A ring that joins a robot's roll reducer to the fork it turns, and carries the front bearings of a drive tube.

- Datum: reducer output face, z = 0. It has a 90 mm centring bore, twelve M10 screws arriving from behind on a 116 mm circle, evenly spaced with the first 15° from the top, and an 8 mm dowel at the top of a 160 mm circle.
- Fork face: z = 45, with a 130 mm bore and eighteen M10 threads on a 226 mm circle, nine on each side, 11.25° apart and centred on the level. The reducer's dowel runs on into a hole here. Its screws must go in from the reducer's side. The fork is 188 mm high here.
- Tube: two 40 x 62 x 12 bearings, 1 mm apart, between z = 52 and 77 with a 1 mm shim behind them and a spring in front, and a 48 x 62 x 8 seal at z = 39 to 47. Oil lies on both sides.
- An M12 x 1 probe points back at a mark on a 222 mm circle, 7.5° from bottom centre, to the left as seen from the fork.
- Bending 2.2 kN m and torque 1.12 kN m, both doubled in a stop.
- Yearly need: 1,500.

Screw access shapes this ring. M10 heads on the 226 mm circle reach in to 105 mm radius, so the rear rim stops at 102 mm and the waist behind the foot is 187 mm across. A straight driver then reaches all eighteen screws. The foot is 244 mm across and 10 mm thick, with flats 188 mm apart to match the fork. One lug, 26 mm wide, breaks the lower flat to carry the probe.

It is cast in ductile iron and turned, and the flats and the lug are milled. The waist is nearly solid, so doubled bending gives only about 7 MPa there.

The tube's bearings share one 62.01 mm bore, in which their outer rings slide. A 55 mm lip between bearings and seal takes the shim's thrust, and a circlip groove at z = 79.5 backs the spring. Spigots at both ends centre the joints. The rear face has an O-ring groove outside the M10 screws, and the front spigot has another. The threads for the reducer screws are 24 mm deep.

The part in FreeCAD (millimetres):

```python
"""Neck ring; z = 0 is the reducer's output face, z runs to the fork, and x points up."""

import FreeCAD as App
import Part
from FreeCAD import Vector
import math

DRUM_ROLL = -7.5
EDGE, LEAD_IN = 0.5, 1
PILOT_PLAY = 0.04
RING_FIT = 0.01
PITCH = {5: 0.8, 6: 1, 8: 1.25, 10: 1.5}
CLEARANCE = {5: 5.5, 6: 6.6, 8: 9, 10: 11}
DRILL_POINT = 140
GROOVE_DEPTH = 2.4
GROOVE_WIDTH = 4
DOWEL_D = 8
BORE_CLIPS = {62: (2, 2.15, 65)}  # DIN 472: thickness, slot and groove diameter
WAVES = {62: 2.5}  # heights of the wave springs by their bearing's seat


class Ring:
    def __init__(self, bore, outer, width):
        self.bore, self.outer, self.width = bore, outer, width

    @property
    def seat(self):
        """The bore in which an outer ring slides, H6."""
        return self.outer + RING_FIT


B6908 = Ring(40, 62, 12)
OIL_SEAL = Ring(48, 62, 8)
NECK_SHIM = Ring(50, 62, 1)
PAIR_SHIM = Ring(40, 50, 1)
MODULE = 2
SIDE_GEAR_Z = 47
IDLER_Z = 55


class Reducer:
    def __init__(self, pilot_d, output):
        self.pilot_d, self.output = pilot_d, output


ROLL = Reducer(190, 68)
MAIN_BEARING_W = 13
COLUMN_D = 18
OUTPUT_PILOT_D, OUTPUT_PILOT_L, OUTPUT_CIRCLE = 130, 9, 160
ROLL_CASE_Y = -421
MOUNT_CIRCLE = 222
ROLL_MARK_ANGLE = 180
TUBE_LIP_D = 55
NECK_Y, FOOT_Y = ROLL_CASE_Y + ROLL.output, -308
NECK_L = FOOT_Y - NECK_Y
NECK_D, NECK_RIM, WAIST_D, FOOT_D, FOOT_T, FOOT_BLEND = 204, 4, 187, 244, 10, 3
FOOT_CIRCLE, FOOT_ANGLES = 226, [side * (45 + 11.25 * k) for side in (1, -1) for k in range(9)]
CARRIER_ANGLES = [15 + 30 * k for k in range(12)]
NECK_THREAD = 24
NECK_PILOT_D, NECK_RING_D, NECK_BORE, NOSE_D, NECK_LIP = 90, 140, 70, 76, 4
GAUGE_LUG, GAUGE_LUG_R = (120, 26), 9  # reach and width; under the foot, for the roll's gauge cartridge
TUBE_BACK = 72
CROSS_Y = -MODULE * (SIDE_GEAR_Z + IDLER_Z)
FORK_TOP = 94
GAUGE_D = 12


def around(circle, angles, z=0):
    return [Vector(circle / 2 * math.cos(math.radians(a)), circle / 2 * math.sin(math.radians(a)), z) for a in angles]


def steps(z, *runs):
    """Cylinders one after another, each (diameter, end) or (diameter, end, chamfer)."""
    points = []
    for d, end, *edge in runs:
        points += [(d, z, *edge), (d, end, *edge)]
        z = end
    return points


def revolved(points):
    """The solid of a closed half section in the XZ plane."""
    face = Part.Face(Part.makePolygon(points + points[:1]))
    return face.revolve(Vector(0, 0, 0), Vector(0, 0, 1), 360)


def contour(outer, bore):
    """Outer and inner contour as one loop with its square edges chamfered."""
    given = outer + bore[::-1]
    loop = [Vector(p[0] / 2, 0, p[1]) for p in given]
    points = []
    for k, b in enumerate(loop):
        come, go = b - loop[k - 1], loop[(k + 1) % len(loop)] - b
        edge = given[k][2] if len(given[k]) > 2 else EDGE
        if come.x * go.z - come.z * go.x > 0 and abs(come.dot(go)) < 1e-6:
            points += [b - come * (edge / come.Length), b + go * (edge / go.Length)]
        else:
            points.append(b)
    return points


def groove(outer_d, inner_d, z0, z1):
    ring = Part.makeCylinder(outer_d / 2, z1 - z0, Vector(0, 0, z0))
    return ring.cut(Part.makeCylinder(inner_d / 2, z1 - z0 + 2, Vector(0, 0, z0 - 1)))


def hole(*profile):
    return revolved([Vector(0, 0, 0)] + [Vector(r, 0, -depth) for r, depth in profile])


def point(d, angle=DRILL_POINT):
    return d / 2 / math.tan(math.radians(angle / 2))


def tap_drill(d, depth):
    """Diameter and full depth of the drilled hole under a blind thread."""
    pitch = PITCH[d]
    return round(d - pitch + 0.01, 1), depth + 1.6 * pitch


def tapped(d, depth):
    core, deep = tap_drill(d, depth)
    return hole((d / 2, 0), (d / 2, depth), (core / 2, depth), (core / 2, deep), (0, deep + point(core)))


def plain(d, depth):
    return Part.makeCylinder(d / 2, depth, Vector(0, 0, -depth))


def seat(d, depth, edge=LEAD_IN):
    return hole((d / 2 + edge, 0), (d / 2, edge), (d / 2, depth), (0, depth))


NECK_PAIR = TUBE_BACK + 2 * B6908.width + PAIR_SHIM.width  # where the neck's two bearings end
NECK_SEAL = NECK_PAIR + NECK_SHIM.width + NECK_LIP


def on_neck(distance):
    return CROSS_Y - distance - NECK_Y


NECK_SEAT, NECK_CLIP = on_neck(NECK_PAIR + NECK_SHIM.width), on_neck(TUBE_BACK) + WAVES[62]
NECK_END = NECK_CLIP + 5
NECK_OUTER = [*steps(-OUTPUT_PILOT_L, (NECK_PILOT_D - PILOT_PLAY, 0), (NECK_D, NECK_RIM)),
              (WAIST_D, NECK_L - FOOT_T - FOOT_BLEND), (WAIST_D + 2 * FOOT_BLEND, NECK_L - FOOT_T),
              *steps(NECK_L - FOOT_T, (FOOT_D, NECK_L), (OUTPUT_PILOT_D - PILOT_PLAY, NECK_L + OUTPUT_PILOT_L), (NOSE_D, NECK_END))]
NECK_INNER = steps(-OUTPUT_PILOT_L, (NECK_BORE, on_neck(NECK_SEAL + OIL_SEAL.width + 2)), (OIL_SEAL.outer, on_neck(NECK_SEAL), LEAD_IN),
                   (TUBE_LIP_D, NECK_SEAT), (B6908.seat, NECK_END))
ROLL_GAUGE, = around(MOUNT_CIRCLE, [ROLL_MARK_ANGLE + DRUM_ROLL], NECK_L)


def main_bearing(unit):
    return Ring(unit.pilot_d - 46, unit.pilot_d - 16, MAIN_BEARING_W)


def column_circle(unit):
    return main_bearing(unit).bore - COLUMN_D - 10


neck = revolved(contour(NECK_OUTER, NECK_INNER))

# O-ring groove in the output pilot, and the circlip's groove in the bore
ring_z = NECK_L + OUTPUT_PILOT_L / 2
neck = neck.cut(groove(OUTPUT_PILOT_D + 10, OUTPUT_PILOT_D - 2 * GROOVE_DEPTH, ring_z - GROOVE_WIDTH / 2, ring_z + GROOVE_WIDTH / 2))
clip_thick, clip_slot, clip_groove = BORE_CLIPS[62]
neck = neck.cut(Part.makeCylinder(clip_groove / 2, clip_slot, Vector(0, 0, NECK_CLIP + clip_thick - clip_slot)))

# flats on the foot, with the gauge's lug left standing
flat_h = FOOT_T + FOOT_BLEND
flat_z = NECK_L - flat_h
upper_flat = Part.makeBox(40, FOOT_D, flat_h, Vector(FORK_TOP, -FOOT_D / 2, flat_z))
lower_flat = Part.makeBox(40, FOOT_D, flat_h, Vector(-FORK_TOP - 40, -FOOT_D / 2, flat_z))
reach, width = GAUGE_LUG
lower_flat = lower_flat.cut(Part.makeBox(reach, width, flat_h + 2, Vector(-reach, ROLL_GAUGE.y - width / 2, flat_z - 1)))
corners = [e for e in lower_flat.Edges
           if e.BoundBox.ZLength > flat_h - 0.01
           and abs(e.CenterOfMass.x + FORK_TOP) < 0.01 and abs(e.CenterOfMass.y) < FORK_TOP]
lower_flat = lower_flat.makeFillet(GAUGE_LUG_R, corners)
neck = neck.cut(upper_flat).cut(lower_flat)

# O-ring groove, outside the screws
neck = neck.cut(groove(NECK_RING_D + 2 * GROOVE_WIDTH, NECK_RING_D, 0, GROOVE_DEPTH))

foot_hole = plain(CLEARANCE[10], FOOT_T)
for p in around(FOOT_CIRCLE, FOOT_ANGLES, NECK_L):
    neck = neck.cut(foot_hole.translated(p))

carrier_hole = tapped(10, NECK_THREAD).rotated(Vector(0, 0, 0), Vector(1, 0, 0), 180)
for p in around(column_circle(ROLL), CARRIER_ANGLES):
    neck = neck.cut(carrier_hole.translated(p))

for p in around(OUTPUT_CIRCLE, [0], NECK_L):
    neck = neck.cut(seat(DOWEL_D, NECK_L, EDGE).translated(p))

neck = neck.cut(plain(GAUGE_D, FOOT_T).translated(ROLL_GAUGE))

result = neck.removeSplitter()
Part.show(result)
```
